- Carries one motor of a folding toy quadcopter. Datum: rotor axis, at the level where a lower cap closes the motor's housing; u points away from the body, w to the left of u seen from above, z up. Millimetres.
- Motor: 7.0 x 16, top at z 8.1, pushed in from below. Cool it.
- Hinge: upright sleeve, 5.1 across, at u -52.6, w 2.5, between faces at z 0.5 and 5.1. Fold: 117° anticlockwise from above.
- A sprung V-nose points at the hinge, its rounded tip 3.5 from the axis. Seen from the hinge it lies at 210° from u when open, 93° folded.
- Two 0.6 leads run from motor to body, past the sleeve.
- Lower cap: 5.1 wide cover strip, pegs at u -12 and -28, and a loop needing a catch at u 5.6, z 2.5.
- Landing: 3.1 N upward at u 3. Thrust: 0.24 N.
- 200,000 a year.

Landing governs: 3.1 N at 56 mm is 173 N mm at the hinge, while thrust gives only 13. I choose moulded ABS and a channel 7.6 mm wide with 1.1 mm walls, open below. The leads drop in from below, and two plates form the arm with no slides.

The motor's bore is 6.93 mm. Three slots let the wall spread to grip the 7.0 mm can, and let air past it. A lip at z 8.1 stops the motor.

The hub is 8 mm across and 4.4 mm high, so it has 0.2 mm of play in its 4.6 mm slot. Its bore is 5.25 mm. The leads rise through a throat beside the bore and lie in a trough 1.4 mm deep in the hub's top, clear of the faces above. Two V-notches, 117° apart, take the sprung nose. Even if the thin walls beside the bore carried the whole landing moment, they would see about 25 MPa.

The model, in build123d:

```python
"""Front arm left."""

import functools
import math
from build123d import *

WALL = 1.0
LOW_DRAFT = 0.6
CUT = Mode.SUBTRACT
FRONT_ROTOR = (62.5, -45)
FRONT_POD = 9.1
FRONT_HEADING = -30
REAR_ROTOR = (55, 45)
REAR_POD = 10.4
REAR_HEADING = 32
POD_FOOT_D = 9.6
POD_TOP_D = 9.0
POD_MOUTH_D, POD_SLOT_W, POD_SLOT_END = 4.9, 1.2, 3.7
LOOP_OUT = 6.3
LUG_TOP = 2.5
LUG_W = 2.2
LOOP_IN = LOOP_OUT - WALL
LUG_BARB = 0.3
MOTOR_D = 7.0
MOTOR_GRIP = 0.07
ARM_W, ARM_WALL = 7.6, 1.1
FRONT_ROWS = [(0, 0, 4.9, 7.3), (-40.5, 0, 4.9, 7.3), (-43, 0.6, 5.0, 5.0), (-46.6, 0.6, 5.0, 5.0)]
REAR_ROWS = [(0, 0, 5.9, 4.5), (-4, 0, 6.2, 4.7), (-33, 4.6, 10.6, 9.2), (-35.6, 5.1, 9.8, 9.8), (-40, 5.1, 9.8, 9.8)]
ARM_PAD = (-23.5, -13.5, 2.2, 0.3)  # from, to, width, height
COVER_PEGS = (-12, -28)
PEG_D = 1.2
PEG_L = 1.5
PEG_BOSS_D = 3.1
FRONT_PIVOT, REAR_PIVOT, FOLD = (18.2, -16.5), (18.2, 20.7), 117
HUB_D = 8.0
JOURNAL_D = 5.1
JOURNAL_PLAY = 0.15
LEAD_IN = 0.3
THROAT, TROUGH_DEPTH, TROUGH_END = (2.0, 3.35), 1.4, 128  # the leads pass so far beside the pivot, and lie in the hub's top up to this angle
DETENT = [(-5.0, -1.5), (-3.2, 0, 0.6), (-5.0, 1.5)]  # the notch, seen from the pivot


def tan(degrees):
    return math.tan(math.radians(degrees))


def turned(point, degrees, about=(0, 0)):
    """The point, turned and then laid off from another."""
    v = Vector(*point[:2]).rotate(Axis.Z, degrees)
    return (about[0] + v.X, about[1] + v.Y, *point[2:])


def outline(corners, z=0.0, inset=0.0):
    """A closed wire through corners (x, y, radius), moved inward by inset."""
    points = [Vector(c[0], c[1], z) for c in corners]
    sense = math.copysign(1, sum(a.cross(b).Z for a, b in zip(points, points[1:] + points[:1])))
    runs = []
    for k, corner in enumerate(corners):
        before, after = (points[k] - points[k - 1]).normalized(), (points[(k + 1) % len(points)] - points[k]).normalized()
        turn = math.atan2(before.cross(after).Z, before.dot(after))
        at = points[k] + Vector(0, 0, sense).cross(before + after).normalized() * (inset / math.cos(turn / 2))
        if len(corner) < 3:
            runs.append([at])
            continue
        radius = max(corner[2] - inset * math.copysign(1, turn * sense), 0.2)
        reach = radius * math.tan(abs(turn) / 2)
        runs.append([at - before * reach, at + (after - before).normalized() * (radius / math.cos(turn / 2) - radius), at + after * reach])
    edges = []
    for run, following in zip(runs, runs[1:] + runs[:1]):
        edges += [Edge.make_three_point_arc(*run)] if len(run) > 1 else []
        edges.append(Edge.make_line(run[-1], following[0]))
    return Wire(edges)


def ruled(*wires):
    return Solid.make_loft(list(wires), ruled=True)


def prism(corners, z0, z1, draft=0.0, inset=0.0):
    """An outline drawn from z0 to z1, narrowing on the way by its draft."""
    return ruled(outline(corners, z0, inset), outline(corners, z1, inset + abs(z1 - z0) * tan(draft)))


def along_y(corners, y0, y1, draft=0.0, inset=0.0):
    return Plane.XZ * prism(corners, -y0, -y1, draft, inset)


def box(x0, x1, y0, y1, radius=None):
    return [(x, y, radius) if radius else (x, y) for x, y in ((x0, y0), (x1, y0), (x1, y1), (x0, y1))]


def post(at, d, z0, z1, draft=0.0):
    """A round pin from z0 to z1, narrowing on the way by its draft."""
    plane, height = Plane((at[0], at[1], z0), z_dir=(0, 0, z1 - z0)), abs(z1 - z0)
    return Solid.make_cone(d / 2, d / 2 - height * tan(draft), height, plane) if draft else Solid.make_cylinder(d / 2, height, plane)


def spun(profile, about=(0, 0)):
    """A solid of revolution about an upright axis, from (radius, z, corner radius)."""
    return Pos(*about) * Solid.revolve(Plane.XZ * Face(outline(profile)), 360, Axis.Z)


def pivot_of(front):
    """The hinge's axis, in the arm's own frame."""
    rotor, pivot, heading = (FRONT_ROTOR, FRONT_PIVOT, FRONT_HEADING) if front else (REAR_ROTOR, REAR_PIVOT, REAR_HEADING)
    return turned((pivot[0] - rotor[0], pivot[1] - rotor[1]), -heading)


def beam(rows, wall=0.0):
    sections = []
    for u, under, front, rear in rows:
        half = lambda z: ARM_W / 2 - wall - z * tan(LOW_DRAFT)
        low, front, rear = under - 2 * wall, front - wall * (1.1 - (rear - front) / ARM_W), rear - wall * (1.1 + (rear - front) / ARM_W)
        sections.append(Plane.YZ * outline([(-half(low), low), (half(low), low), (half(rear), rear, 0.6 - wall / 3), (-half(front), front, 0.6 - wall / 3)], u + wall * 0.4 * (u < -30)))
    return ruled(*sections)


def level(rows, u, column=1):
    """A column of the rows, read at u."""
    a, b = next((a, b) for a, b in zip(rows, rows[1:]) if u >= b[0])
    return a[column] + (b[column] - a[column]) * (u - a[0]) / (b[0] - a[0])


def pod_slots(height, wider=0.0):
    half = POD_SLOT_W / 2 + wider
    slot = Plane.YZ * prism([(-half - 0.08, height + 1), (-half, POD_SLOT_END, half - 0.05), (half, POD_SLOT_END, half - 0.05), (half + 0.08, height + 1)], 2, 6)
    return [Rot(0, 0, angle) * slot - post((0, 0), MOTOR_D - MOTOR_GRIP, height + 2, 0, 0.6) for angle in (0, 90, -90)]


def motor_bore(height):
    r, seat = (MOTOR_D - MOTOR_GRIP) / 2, height - WALL
    return spun([(0, -1), (r + 0.3, -1), (r + 0.3, 0), (r + 0.07, 0.4), (r, seat - 2.8), (r, seat), (0, seat)])


def throat(front, wider=0.0):
    """The leads' way from the arm's channel, through its solid root, to the side of the journal."""
    (pu, pw), rows, way = pivot_of(front), FRONT_ROWS if front else REAR_ROWS, 1 if front else -1
    _, low, high, _ = rows[-1]
    return prism(box(pu + 0.5, rows[-3][0] + 1.5, *(pw - way * offset for offset in THROAT)), low - 1, high - 1.1 + wider, LOW_DRAFT, -wider)


def trough(front):
    """Here the leads come up, and lie below the hub's top where the rim of the body's upper face passes over them."""
    (pu, pw), high, way = pivot_of(front), (FRONT_ROWS if front else REAR_ROWS)[-1][2], 1 if front else -1
    inner, outer = THROAT
    plan = [(0, inner), (3, inner), (3, outer), (-outer * tan((TROUGH_END - 90) / 2), outer, outer - 0.2), turned((outer, 0), TROUGH_END), turned((inner, 0), TROUGH_END)]
    return prism([(pu + c[0], pw - way * c[1], *c[2:]) for c in plan], high - TROUGH_DEPTH, high)


@functools.cache
def arm(front):
    rows, height, heading, way = (FRONT_ROWS, FRONT_POD, FRONT_HEADING, 1) if front else (REAR_ROWS, REAR_POD, REAR_HEADING, -1)
    (pu, pw), (end, low, high, _) = pivot_of(front), rows[-1]
    edge, reach, half = ARM_W / 2 - low * tan(LOW_DRAFT), THROAT[1] + WALL, (TROUGH_END + 6 - 90) / 2
    flank = [turned((HUB_D / 2 - 0.3, 0), TROUGH_END + 12), turned((reach, 0), 90 + 2 * half), (-reach * tan(half), reach, reach - 0.2), (0, reach)]  # a wall round the leads' trough
    with BuildPart() as part:
        add(beam(rows))
        add(prism([(end, -way * edge), (end + 0.6, -way * (edge - 0.4)), (end + 0.6, way * (edge - 0.4)), (end, way * edge), (pu, way * edge), *((pu + c[0], pw - way * c[1], *c[2:]) for c in flank)], low, high, LOW_DRAFT))
        add(post((pu, pw), HUB_D, low, high, LOW_DRAFT))
        add(spun([(0, 0), (POD_FOOT_D / 2, 0), (POD_TOP_D / 2, height, 0.6), (0, height)]))
        u0, u1, width, rise = ARM_PAD
        add(prism(box(u0, u1, -width / 2, width / 2, 0.5), 0, 14) & (Pos(0, 0, rise) * beam(rows)))
        # Channel for the leads
        with BuildPart(mode=CUT):
            add(beam(rows[:-2], ARM_WALL))
            add(throat(front))  # open below, since one cover serves left and right
            add(post((0, 0), POD_TOP_D, -3, 12, -LOW_DRAFT), mode=CUT)
            for u in COVER_PEGS:
                add(post((u, 0), PEG_BOSS_D, level(rows, u) + WALL + 0.25 * (not front), 14, -LOW_DRAFT), mode=CUT)
        for u in COVER_PEGS:
            add(post((u, 0), PEG_D, level(rows, u), level(rows, u) + WALL + PEG_L + 0.6), mode=CUT)
        # Hub: bore, the leads' trough and the detent's two notches
        bore = (JOURNAL_D + JOURNAL_PLAY) / 2
        add(spun([(0, low), (bore + LEAD_IN, low), (bore, low + LEAD_IN), (bore - 0.03, high - TROUGH_DEPTH), (bore - 0.03, high), (0, high)], (pu, pw)), mode=CUT)
        add(trough(front), mode=CUT)
        for angle in (-heading, -heading - way * FOLD):
            add(prism([turned(c, angle, (pu, pw)) for c in DETENT], low, high, -LOW_DRAFT, -0.01), mode=CUT)
        # Pod: the motor's seat, slots, and the lug for the cap's loop
        add([motor_bore(height), post((0, 0), POD_MOUTH_D, 0, height), *pod_slots(height)], mode=CUT)
        add(along_y([(4.4, 0), (LOOP_IN - 0.4, 0), (LOOP_IN + LUG_BARB, LUG_TOP - 0.5), (LOOP_IN + LUG_BARB, LUG_TOP), (4.4, LUG_TOP)], -LUG_W / 2, LUG_W / 2))
    return part.part


result = arm(True)
```
